An upright exhaust silencer is pushed away from the engine by the bellows on its inlet, with 1.8 kN when hot. Hold the inlet to the cooler frame next to it.

Sizes are from the silencer's axis, toward the engine. The inlet's flange is 265 across, with its back face at 336 and eight bolts on a 225 circle that must stay free. Its pipe leans 2 degrees toward the set's centre line, which is on the left as you look from the silencer toward the engine. The frame's upright face is at 670. It has two M8 threads, 103 below the pipe's axis, one 50 inboard and one 10 outboard of the silencer's axis.

As the silencer heats up, the inlet rises by about 6 mm and the frame doesn't. You may weld to the flange but not to the frame. One for each of 150 sets a year.

The tie has to be stiff along the pipe and soft up and down. A flat plate lying level does both. It passes just under the pipe, 121 to 125 below its axis, where it catches the bottom of the flange.

The plate is a stirrup: a 50 mm bar welded behind the flange, and two legs, about 22 mm wide at their narrowest, that run past it. The window between them leaves the bolts free and is turned by the pipe's 2 degrees. In tension the legs see 1800 / (2 × 22 × 4) = 10 MPa.

Bending decides the thickness. A rise of 6 mm over 330 mm gives 3 × 210,000 × 4 × 6 / 330² = 139 MPa in 4 mm plate, and twice that in 8 mm. I use S355 for the margin.

The end is folded up 35 mm, with 10 mm holes for the M8 bolts. Laser and one fold make it.

The part in FreeCAD (millimetres):

```python
"""Near silencer tie."""

import math

import FreeCAD as App
import Part
from FreeCAD import Vector


def about(size, middle=0):
    """The two ends of a size that is centred on a place."""
    return middle - size / 2, middle + size / 2


SIDES = (-1, 1)  # the far side mirrors the near one
CLEARANCE = {4: 4.5, 5: 5.5, 6: 6.6, 6.3: 7, 8: 9, 10: 11, 12: 13.5, 16: 17.5, 20: 22}
SILENCER_X = 450
COOLER_X = 1250
ENGINE_X = 2380
TURBO_AT = (300, 830)
TURBO_OUTLET = (1530, 180, 990)
PACK_D = 260
PACK_RAIL_H = 35
BAFFLE_BOLT_UP = 22
EXHAUST_Y = TURBO_AT[0]
RISER_X = ENGINE_X + TURBO_OUTLET[0]
RISER_Y = TURBO_OUTLET[1]
EXHAUST_SLANT = (EXHAUST_Y - RISER_Y) / (RISER_X - SILENCER_X)  # the pipes pass inboard of the air cleaners and spread toward the silencers
SILENCER_INLET = (SILENCER_X + 180, SILENCER_X + 336)
TIE_T = 4
TIE_W = 240
TIE_LEG = 25
TIE_BAR = 50
TIE_TAB = 120
TIE_BOLT_Y = [y for side in SIDES for y in about(60, side * (EXHAUST_Y - 20))]
X, Y, Z = Vector(1, 0, 0), Vector(0, 1, 0), Vector(0, 0, 1)


def prism(points, height):
    """Extrudes a closed outline in (x, y) upward from z = 0."""
    corners = [Vector(x, y, 0) for x, y in points]
    return Part.Face(Part.makePolygon(corners + corners[:1])).extrude(Z * height)


def upright(shape):
    """The edges of a prism that stand along z."""
    return [e for e in shape.Edges if e.BoundBox.ZLength > TIE_T / 2]


def flange(x, y, width, depth, t):
    """Folds a flange upward along the outer corner line at x, from y on. The flat sheet ends 2 t short of that line."""
    def at(u, v):
        return Vector(x + u, y, v)

    def bend(radius, start, end):
        """A quarter bend between two points, around the common centre of the fold."""
        reach = radius * math.sqrt(0.5)
        return Part.Arc(start, at(-2 * t + reach, 2 * t - reach), end).toShape()

    section = Part.Wire([
        bend(2 * t, at(-2 * t, 0), at(0, 2 * t)),
        Part.makeLine(at(0, 2 * t), at(0, depth)),
        Part.makeLine(at(0, depth), at(-t, depth)),
        Part.makeLine(at(-t, depth), at(-t, 2 * t)),
        bend(t, at(-t, 2 * t), at(-2 * t, t)),
        Part.makeLine(at(-2 * t, t), at(-2 * t, 0)),
    ])
    return Part.Face(section).extrude(Y * width)


def make_silencer_tie():
    """The far one: a flat stirrup that is welded behind the inlet's flange and leaves its bolts free. The origin is its underside on the silencer's axis."""
    back, rail, half = SILENCER_INLET[1] - SILENCER_X, COOLER_X - PACK_D / 2 - SILENCER_X, TIE_W / 2
    bolts = [y - EXHAUST_Y for y in TIE_BOLT_Y if y > 0]
    middle, waist, slant = sum(bolts) / 2, (back + rail) / 2, -math.degrees(math.atan(EXHAUST_SLANT))

    def plan(side):
        return side + [(x, -y) for x, y in reversed(side)]

    tie = prism(plan([(rail - 2 * TIE_T, TIE_TAB / 2), (rail - TIE_LEG, TIE_TAB / 2), (waist, half), (back - TIE_BAR, half)]), TIE_T)
    tie = tie.makeFillet(TIE_LEG, [e for e in upright(tie) if abs(e.CenterOfMass.x - (back - TIE_BAR)) < 0.01])
    tie.translate(Y * middle)

    window = prism(plan([(rail - TIE_BAR, TIE_TAB / 2 - TIE_LEG + 8), (waist, half - TIE_LEG - 3), (back, half - TIE_LEG - 8)]), TIE_T)
    window = window.makeFillet(15, upright(window))
    window.rotate(Vector(0, 0, 0), Z, slant)
    tie = tie.cut(window)

    tie = tie.fuse(flange(rail, middle - TIE_TAB / 2, TIE_TAB, PACK_RAIL_H, TIE_T)).removeSplitter()
    for y in bolts:
        tie = tie.cut(Part.makeCylinder((CLEARANCE[8] + 1) / 2, TIE_T, Vector(rail, y, BAFFLE_BOLT_UP), -X))
    return tie


piece = make_silencer_tie()

result = piece.mirror(Vector(0, 0, 0), Y)
Part.show(result)
```
